In a micro servo, one double gear takes the drive from a small pinion and turns the output wheel; it is the hardest worked of the free-running gears. It spins on a fixed steel pin, Ø1 mm m6. Z 0 is the underside of its wheel, 0.05 mm above the gear below.

Both mates lie on one axis, 5.5 mm toward +X. The driving pinion has 8 teeth, shift +0.25, tip R1.83, and spans Z −0.2 to 1.8. The output wheel has 23 teeth, shift −0.1, tip R4.33, and spans Z 1.9 to 6.1. All are module 0.35 with a 22.5° pressure angle. Each step reduces 23:8.

A fixed boss lies at Z 6.3. Side walls stand 4.7 mm from the pin; above Z 3.25 the room narrows to R2.1.

Stall, for seconds, puts 19 N on the wheel and 48 N on the pinion. The lasting load is a third of that, in both directions, greased, in dry or damp air. Make 500,000 a year.

48 N on an 8-tooth pinion decides the material: PA6-GF30, with a damp strength of about 110 MPa. I estimate some 80 MPa on the root section with the load at the tip. The margin in the root rounds is small, so stalls must stay short.

The pinion rises 4.5 mm above the wheel, so it covers the output wheel's full 4.2 mm face. A +0.25 shift thickens its roots, and its R1.83 tip clears the narrow room by more than 0.2 mm. The wheel carries 19 N and needs only 1.7 mm of face; it has 23 teeth and a tip of R4.33.

At 6.2 mm overall the gear stops 0.1 mm under the boss. The bore is 1.02 mm, for free running on the pin.

Wheel and pinion are one injection moulding, so no joint has to carry the torque. Three pin gates round the hub feed it evenly, and their stubs sit in shallow wells in the underside.

The model, in FreeCAD:

```python
"""Third gear."""

import math
import FreeCAD as App
import Part
from FreeCAD import Vector

RUN_PLAY = 0.02
LEAD_IN = 0.1
END_PLAY = 0.05
CLEAR = 0.15  # from the floor under the gears up to the lowest gear
PRESSURE_ANGLE, FLANK_STEPS = 22.5, 4
PINION_2, WHEEL_3 = (0.35, 8, 0.25, 1.83, 1.29), (0.35, 23, -0.1, 4.33, 3.78)
PINION_3 = PINION_2
FACE_1, FACE_2, FACE_3, FACE_4, WHEEL_GAP = 0.7, 1.45, 1.7, 4.2, 0.2
FLOOR_Z = 13.5
GEAR_1_Z = FLOOR_Z + CLEAR
GEAR_2_Z = GEAR_1_Z + FACE_1 + WHEEL_GAP
GEAR_3_Z = GEAR_2_Z + FACE_2 + WHEEL_GAP
OUTPUT_Z = GEAR_3_Z + FACE_3 + WHEEL_GAP
GEAR_3_TOP = OUTPUT_Z + FACE_4 + 2 * END_PLAY
GATES, GATE_RING_R, GATE_D, GATE_STUB = 3, 2.1, 0.4, 0.1  # pin gates round each gear's hub
GATE_WELL_D, GATE_WELL_DEPTH = 1.0, 0.2  # their stubs stay inside these wells
PIN_D = 1.0


def polar(r, degrees, z=0):
    return Vector(r * math.cos(math.radians(degrees)), r * math.sin(math.radians(degrees)), z)


def edges_at(part, z):
    return [e for e in part.Edges if abs(e.BoundBox.ZMin - z) < 1e-4 and abs(e.BoundBox.ZMax - z) < 1e-4]


def mouth_at(part, z, d):
    return [e for e in edges_at(part, z) if isinstance(e.Curve, Part.Circle) and abs(e.Curve.Radius - d / 2) < 0.005]


def spline(points):
    curve = Part.BSplineCurve()
    curve.interpolate(points)
    return curve.toShape()


def gear_outline(z, gear):
    """Involute teeth with full rounds at their roots, the first one on +X."""
    module, teeth, shift, tip, foot = gear
    alpha, step = math.radians(PRESSURE_ANGLE), 360 / teeth
    base = module * teeth / 2 * math.cos(alpha)
    at_base = (math.pi / 2 + 2 * shift * math.tan(alpha)) / teeth + math.tan(alpha) - alpha
    first, last = (math.acos(min(base / r, 1)) for r in (foot, tip))
    slopes = [first + (last - first) * k / FLANK_STEPS for k in range(FLANK_STEPS + 1)]
    flank = [(base / math.cos(slope), math.degrees(at_base - math.tan(slope) + slope)) for slope in slopes]  # radius, and half the tooth's angle there

    # the deepest point of the root round, which leaves the flanks tangentially
    start_r, start_half = flank[0]
    half_gap = math.radians(step / 2 - start_half)
    root = start_r * (math.cos(half_gap) - math.sin(half_gap) * math.tan((math.pi / 2 - half_gap - first) / 2))

    edges = []
    for middle in (k * step for k in range(teeth)):
        back, front, following = ([polar(r, centre + side * half, z) for r, half in flank] for centre, side in ((middle, -1), (middle, 1), (middle + step, -1)))
        edges.append(spline(back))
        edges.append(Part.LineSegment(back[-1], front[-1]).toShape())
        edges.append(spline(front))
        edges.append(Part.Arc(front[0], polar(root, middle + step / 2, z), following[0]).toShape())
    return Part.Face(Part.Wire(edges))


def gate_places():
    return [polar(GATE_RING_R, 180 + k * 360 / GATES) for k in range(GATES)]


def gate_wells():
    """The wells in a gear's underside, each with the stub of its gate."""
    wells = []
    for place in gate_places():
        well = Part.makeCone(GATE_WELL_D / 2, GATE_WELL_D / 2 - GATE_WELL_DEPTH / 2, GATE_WELL_DEPTH, place)
        stub = Part.makeCylinder(GATE_D / 2, GATE_STUB, place + Vector(0, 0, GATE_WELL_DEPTH - GATE_STUB))
        wells.append(well.cut(stub))
    return wells


wheel = WHEEL_3
face = FACE_3
pinion = PINION_3
height = GEAR_3_TOP - GEAR_3_Z
shaft = PIN_D

gear = gear_outline(0, wheel).extrude(Vector(0, 0, face))
gear = gear.fuse(gear_outline(face, pinion).extrude(Vector(0, 0, height - face))).removeSplitter()
gear = gear.cut(Part.makeCylinder((shaft + RUN_PLAY) / 2, height + 2, Vector(0, 0, -1)))
gear = gear.makeChamfer(LEAD_IN, mouth_at(gear, 0, shaft + RUN_PLAY))
for well in gate_wells():
    gear = gear.cut(well)

result = gear
Part.show(result)
```
